This is the propeller blade for the two rotors of a small quadcopter that turn clockwise, seen from above. Two blades make a rotor, so we need 120,000 a year.

Each blade swings on an upright post, Ø3.6 and 5.2 mm high, whose axis is 4.2 mm from the shaft. The post stands between the motor's bell, Ø17.6, and a plate 5 mm wide. Midway between a rotor's two posts, on the shaft's axis, the plate has a third, Ø2.9, with flats 2.4 mm apart that face the other two. The blade should open by its own spin and fold by at least 115° either way.

A rotor lifts 0.444 N in hover, at roughly 14,000 rpm, and 0.77 N at 18,300. Hover power decides the flight time, so use the room: the disc may be up to 100 mm across. Expect twigs, grass and fingers. Our moulds don't fill edges thinner than 0.4 mm.

Twigs and fingers rule out a brittle plastic, so I mould the blade in nylon, PA6.

The tip is 50 mm from the shaft, a 100 mm disc, which uses all your room. A large disc needs less power for the same lift: ideal hover power goes as one over the diameter, so a 90 mm disc would need 100/90 = 1.11 times as much. The other two rotors need the mirror image of this blade, so that all four match. Fold the blades before the rear arms: if they are left spread, the outer tip reaches about 1 mm too far to pass the front leg, and is knocked aside.

The root is a sleeve 4.9 mm high with a 3.75 mm bore. It runs on the post with 0.3 mm of end play, so the spin can swing the blade out.

The chord is widest near the root, 13.6 mm at 12.8 mm from the pivot, and stands at 22° there. It narrows and flattens outward, to 14° at 25.8 mm and about 2° at the tip, because the air meets the faster tip at a flatter angle. The outer part is narrow because its drag costs power by the cube of the radius. For the lift I add up radius² × chord × angle of attack along the blade, with even inflow, and get 4.0 × 10⁻⁸ m⁴. That angle counts from the one of no lift, which the camber puts about 4° below the chord over most of the blade. With a lift coefficient of 4.4 per radian, which I assume for so small a blade, a rotor lifts about 1.2 × 1466² × 4.4 × 4.0 × 10⁻⁸ = 0.45 N at 14,000 rpm (1466 rad/s), and 0.78 N at 18,300. Thickness, square to the blade, falls from 2.0 mm just outside the sleeve, where pull and bending are greatest, to 0.65 mm at the tip.

The section has a round nose and a trailing edge 0.42 mm thick, measured square to its slope. Near the sleeve the edge slopes at 31°, so 0.4 mm measured upright would be only 0.4 × cos 31° = 0.34 mm thick there, and the mould wouldn't fill. The edge therefore stands 0.42 / cos 31° = 0.49 mm upright there, and less where the blade is flatter; the extra is on its upper side, so that the folded blade still clears the bell.

The part in build123d (millimetres):

```python
"""Blade B."""

from functools import cache
from math import cos, radians, sin, tan
from build123d import *

DRAFT = 0.6  # ribs, bosses and cores
PLAY = 0.1  # a side, between mouldings that fit or run
HUB_POST = 3.6
ROOT_D = 5.2
ROOT_H = 4.9
TRAILING = 0.42  # thickness of the trailing edge, square to its slope; the mould fills 0.4
TRAILING_UNDER = 0.2  # how far that edge reaches below the section's middle: the bell is close under the folded blade
AEROFOIL = [(0.04, 0.6), (0.14, 0.92), (0.33, 1), (0.65, 0.78)]  # from the round nose: share of the chord, and share of the thickness
BLADE = [(1.4, -1.5, 0.9, 1.5, 3.4, 0, 2.6), (4.8, -4.1, 0.35, 3.9, 4.4, 0.2, 2.2), (8.8, -6.1, 0.2, 5.4, 5.15, 0.35, 1.6),
         (12.8, -6.8, 0.15, 5.8, 5.25, 0.45, 1.3), (18.8, -5.9, 0.4, 4.5, 3.9, 0.4, 1), (25.8, -4.6, 0.85, 2.9, 2.75, 0.28, 0.9),
         (32.8, -3.5, 1.35, 1.9, 2.35, 0.18, 0.8), (38.8, -2.7, 1.65, 1.2, 2.15, 0.12, 0.72), (42.8, -2.1, 1.8, 0.7, 2.05, 0.07, 0.68),
         (45.8, -1.5, 1.9, 0.1, 1.95, 0.02, 0.65)]
BOTTOM = (Align.CENTER, Align.CENTER, Align.MIN)


def slope(angle):
    return tan(radians(angle))


def outline(points, z=0):
    """A closed wire at height z through points (x, y, corner radius)."""
    spots, corners = [Vector(p[0], p[1], z) for p in points], []
    for k, p in enumerate(spots):
        a, b = (spots[k - 1] - p).normalized(), (spots[(k + 1) % len(spots)] - p).normalized()
        r, half = (*points[k], 0)[2], radians(a.get_angle(b) / 2)
        if cos(half) > 1e-6:
            corners.append((p + a * r / tan(half), p + (a + b).normalized() * (r / sin(half) - r), p + b * r / tan(half)) if r else (p,))
    edges = []
    for corner, following in zip(corners, [*corners[1:], corners[0]]):
        if len(corner) == 3:
            edges.append(Edge.make_three_point_arc(*corner))
        edges.append(Edge.make_line(corner[-1], following[0]))
    return Wire(edges)


def turned(at, side):
    """The profile (radius, z) turned about the upright through at."""
    return Solid.revolve(Plane.XZ * Face(outline(side)), 360, Axis.Z).translate((at[0], at[1], 0))


def peg(at, root, tip, d, draft=DRAFT, lead=0):
    """A drafted boss, pin or hole of diameter d at its tip, where it may have a lead-in chamfer."""
    way, r = (1 if tip > root else -1), d / 2
    end = [(r, tip - way * lead), (r - lead, tip)] if lead else [(r, tip)]
    return turned(at, [(0, root), (r + abs(tip - root) * slope(draft), root), *end, (0, tip)])


def camber_line(row, share, lift=0):
    """The point at that share of the chord from the leading edge, lifted above the section's middle."""
    x, y0, z0, y1, z1, camber, _ = row
    return Vector(x, y1 + (y0 - y1) * share, z1 + (z0 - z1) * share + 4 * camber * share * (1 - share) + lift)


def blade_section(row):
    """An aerofoil with a round nose and a thin trailing edge."""
    _, y0, z0, y1, z1, camber, _ = row
    upright = TRAILING * Vector(y1 - y0, z1 - z0 + 4 * camber).length / (y1 - y0)  # the edge's height, as it slopes
    upper, lower = ([camber_line(row, 0), *(camber_line(row, share, s * thick * row[6] / 2) for share, thick in AEROFOIL), camber_line(row, 1, end)]
                    for s, end in ((1, upright - TRAILING_UNDER), (-1, -TRAILING_UNDER)))
    shares = [0, *(share ** 0.5 for share, _ in AEROFOIL), 1]
    return Wire([Edge.make_spline(upper, parameters=shares), Edge.make_line(upper[-1], lower[-1]), Edge.make_spline(lower, parameters=shares)])


@cache
def make_blade_a():
    """For a rotor that turns counter-clockwise, seen from above. The pivot is z."""
    with BuildPart() as blade:
        add(Solid.make_loft([blade_section(row) for row in BLADE]))
        Cylinder(ROOT_D / 2, ROOT_H, align=BOTTOM)
        add(peg((0, 0), ROOT_H, 0, HUB_POST + PLAY + 0.05), mode=Mode.SUBTRACT)
    return blade.part


with BuildPart() as blade:
    add(mirror(make_blade_a(), Plane.XZ, mode=Mode.PRIVATE))

result = blade.part
```
